We need a fixed anchor for the lower end of a levelling rod on a palletizing robot. If it moves, the tool tilts. Datum: the robot's waist axis, floor at z 0.

It stands on a milled seat at z 274, which spans x -29 to 69 and y 90 to 126. The seat has clearance holes for two M10 screws from below at x -8 and 48, and 8 mm dowel holes at x 9 and 31, all at y 108. The rod's ball is held by a pin along y at x 18.6, z 542.3, with a 12 mm fitted shank and an M10 thread. The ball bears on your part at y 111.

On that same plane, at x 20, it also holds two hose clips (M6, z 332 and 379) and an earth screw (M4, z 410). A motor fills the space up to y 70. Below z 360 the round boss that carries it, 86 mm in radius about the waist axis, reaches y 86. The rod pulls with 150 N; reckon 300 N with acceleration, in any direction square to the pin. 300 a year.

The rod's pivot stands 268 mm above its seat, so stiffness matters more than strength. A sand casting in ductile iron gives foot, post and bosses in one piece, with no weld to distort them.

The foot is 84 x 32 mm and 28 mm high, enough for the M10 threads and both dowels. The post is 15 mm thick and tapers from 68 mm wide at the foot to 24 mm at the eye, following the bending moment. With 300 N sideways, the weakest section lies 135 mm below the eye, where the post is 48 mm wide: 300 × 135 / (15 × 48²/6) = 7 MPa.

The eye's boss is 30 mm across and 28 mm long. It holds an 8 mm deep fitted seat for the pin's shank, so the thread isn't left to locate it, and the M10 thread behind.

Three 18 mm bosses for clips and earth end on the eye's plane, so one milling level serves all four.

The model, in build123d:

```python
"""Rod bracket."""

import math
from functools import cache
from typing import NamedTuple
from build123d import *

DOWN = (0, 0, -1)
NEAR = (0, -1, 0)
FAR = (0, 1, 0)
PITCH = {3: 0.5, 4: 0.7, 5: 0.8, 6: 1, 8: 1.25, 10: 1.5, 12: 1.75}  # ISO 261, coarse
TAP_DRILL = {(3, 0.5): 2.5, (4, 0.7): 3.3, (5, 0.8): 4.2, (6, 1): 5, (8, 1.25): 6.8, (8, 1): 7, (10, 1.5): 8.5, (10, 1): 9, (12, 1.75): 10.2, (12, 1.25): 10.8}


class Holes(NamedTuple):
    """A pattern of holes: their mouths, the way out of the metal, diameter and depth."""
    points: list
    out: tuple
    d: float
    depth: float
    kind: str = "drill"  # or tap, ream, counterbore
    through: bool = False
    fine: float = 0

    @property
    def pitch(self):
        return self.fine or PITCH[self.d]

    @property
    def drill_depth(self):
        return self.depth + math.ceil(self.d * 0.45) if self.kind == "tap" and not self.through else self.depth

    @property
    def drill_d(self):
        return TAP_DRILL[self.d, self.pitch] if self.kind == "tap" else round(self.d - (0.2 if self.d < 13 else 0.5), 1) if self.kind == "ream" else self.d

    def from_behind(self):
        """Through holes, seen from their other end."""
        return self._replace(points=[tuple(Vector(p) - Vector(self.out) * self.depth) for p in self.points], out=tuple(-v for v in self.out))

    def seats(self, lift=0):
        return [Plane(origin=Vector(p) + Vector(self.out) * lift, z_dir=self.out).location for p in self.points]

    def threads(self):
        return [{"male": False, "d": self.d, "pitch": self.pitch, "from": list(p), "to": list(Vector(p) - Vector(self.out) * self.depth)} for p in self.points]


def polar(r, angle):
    return r * math.cos(math.radians(angle)), r * math.sin(math.radians(angle))


def at_y(y, points):
    return [(x, y, z) for x, z in points]


def at_z(z, points):
    return [(x, y, z) for x, y in points]


SHOULDER = (-155, 465)  # x, z of J2
REAR_ARM = polar(190, 24)
REAR_ROD_Y = 119
DRAFT, BLEND = 1.5, 2
DOWEL_PRESS = 0.03


def lean(length, draft=DRAFT):
    return length * math.tan(math.radians(draft))


TABLE_DOWEL = (8, 20)
CLIP_SCREW = 6
EARTH_SCREW = 4
BALL_W = 16
PIN_D = 12
PIN_SEAT = 8
PIN_BOSS = 28


def pin_holes(point, out, through=True):
    """The fitted seat and the thread that take a rod pin."""
    return Holes([point], out, 10, PIN_BOSS, "tap", through), Holes([point], out, PIN_D, PIN_SEAT, "counterbore")


def dowel_holes(points, out, size):
    return Holes(points, out, size[0] - DOWEL_PRESS, size[1] / 2, "ream")


DISC_SEAT = 274
BRACKET_FOOT_X, BRACKET_FOOT_Y, BRACKET_FOOT_H = (-22, 62), (92, 124), 24
BRACKET_SCREW_POINTS, BRACKET_DOWEL_POINTS = [(-8, 108), (48, 108)], [(9, 108), (31, 108)]
BRACKET_EYE = (SHOULDER[0] + REAR_ARM[0], SHOULDER[1] + REAR_ARM[1])
BRACKET_FACE = REAR_ROD_Y - BALL_W / 2
BRACKET_PARTING = 100
BRACKET_T = 16
BRACKET_EYE_D = 30
BRACKET_TAPS = Holes(at_z(DISC_SEAT, BRACKET_SCREW_POINTS), DOWN, 10, 16, "tap")
BRACKET_DOWELS = dowel_holes(at_z(DISC_SEAT, BRACKET_DOWEL_POINTS), DOWN, TABLE_DOWEL)
BRACKET_PIN = pin_holes((BRACKET_EYE[0], BRACKET_FACE, BRACKET_EYE[1]), FAR)
SMALL_BOSS_D = 18  # under a clip or an earth terminal
BRACKET_CLIP_TAPS = Holes(at_y(BRACKET_FACE, [(20, 379), (20, 332)]), FAR, CLIP_SCREW, 10, "tap")  # for the shoulder's conduit and the J2 cables
BRACKET_EARTH = Holes([(20, BRACKET_FACE, 410)], FAR, EARTH_SCREW, 9, "tap")
BELOW = (Align.CENTER, Align.CENTER, Align.MAX)


def side_plane(y, x=0, z=0):
    """The plane at y whose own x and y are the arm's x and z."""
    return Plane(origin=(x, y, z), x_dir=(1, 0, 0), z_dir=NEAR)


def outline(points, plane=Plane.XY):
    """A polygon; a point's third number rounds that corner."""
    with BuildSketch() as sketch:
        Polygon(*[p[:2] for p in points], align=None)
        for p in points:
            if len(p) > 2:
                fillet(sketch.vertices().sort_by_distance((*p[:2], 0))[0], p[2])
    return sketch.sketch.moved(plane.location)


def turned(points):
    """A solid of revolution about z, from its half section (radius, height)."""
    with BuildPart() as solid:
        revolve(outline(points, Plane.XZ), axis=Axis.Z)
    return solid.part


def turned_y(points, x=0, z=0):
    """The same about an axis along y, from (radius, y)."""
    return turned(points).moved(Plane(origin=(x, 0, z), x_dir=(0, 0, 1), z_dir=FAR).location)


def drawn(sketch, way, length, draft=DRAFT, edge=0):
    """A sketch drawn out from the parting with draft, its far edge rounded."""
    face = sketch.face()
    face = face if face.normal_at().dot(Vector(way)) > 0 else -face
    solid = Solid.extrude_taper(face, face.normal_at() * length, draft)
    return solid.fillet(edge, solid.faces().sort_by(Axis((0, 0, 0), way))[-1].edges()) if edge else solid


def boss_y(d, parting, y0, y1, point, edge=(0, 0)):
    """A round boss along y that is widest at the parting."""
    ends = [(d / 2 - lean(abs(y - parting)), y, *([r] if r else [])) for y, r in zip((y0, y1), edge)]
    return turned_y([(0, y0), ends[0], *([(d / 2, parting)] if y0 < parting < y1 else []), ends[1], (0, y1)], *point)


def blend(body, solid, radius):
    """Joins a solid to a casting that is being built, and fillets the seam."""
    add(solid)
    fillet(body.edges(Select.NEW), radius)


def drill(*patterns):
    """Cuts hole patterns into the part that is being built."""
    for holes in patterns:
        with Locations(*holes.seats()):
            if holes.drill_depth > holes.depth:
                Cylinder(holes.drill_d / 2, holes.drill_depth, align=BELOW, mode=Mode.SUBTRACT)
            Cylinder(holes.d / 2, holes.depth, align=BELOW, mode=Mode.SUBTRACT)


@cache
def bracket_body(stock=0):
    """A tapered post on a foot; stock is left under the foot and on the eye's face."""
    (x0, x1), (y0, y1), (x, z) = BRACKET_FOOT_X, BRACKET_FOOT_Y, BRACKET_EYE
    parting, top = side_plane(BRACKET_PARTING), DISC_SEAT + BRACKET_FOOT_H
    with BuildPart() as body:
        for way, foot in ((NEAR, BRACKET_PARTING - y0), (FAR, y1 - BRACKET_PARTING)):
            add(drawn(outline([(x0, DISC_SEAT - 3), (x1, DISC_SEAT - 3), (x1, top + 4, 6), (x0, top + 4, 6)], parting), way, foot, edge=2))
        add([drawn(outline([(x0 + 8, top - 4), (x1 - 8, top - 4), (x + 12, z), (x - 12, z)], parting), way, BRACKET_T / 2 - 0.5, edge=4) for way in (NEAR, FAR)])
        fillet(body.edges(Select.NEW).filter_by_position(Axis.Z, top, top + 8), BLEND)
        blend(body, boss_y(BRACKET_EYE_D, BRACKET_PARTING, BRACKET_FACE - PIN_BOSS, BRACKET_FACE + stock, BRACKET_EYE, (3, 0)), BLEND)
        for point in BRACKET_CLIP_TAPS.points + BRACKET_EARTH.points:
            blend(body, boss_y(SMALL_BOSS_D, BRACKET_PARTING, BRACKET_PARTING, BRACKET_FACE + stock, point[::2]), BLEND)
        if not stock:
            split(bisect_by=Plane.XY.offset(DISC_SEAT))
    return body.part


with BuildPart() as bracket:
    add(bracket_body())
    drill(BRACKET_TAPS, BRACKET_DOWELS, BRACKET_CLIP_TAPS, BRACKET_EARTH, *BRACKET_PIN)

result = bracket.part
```
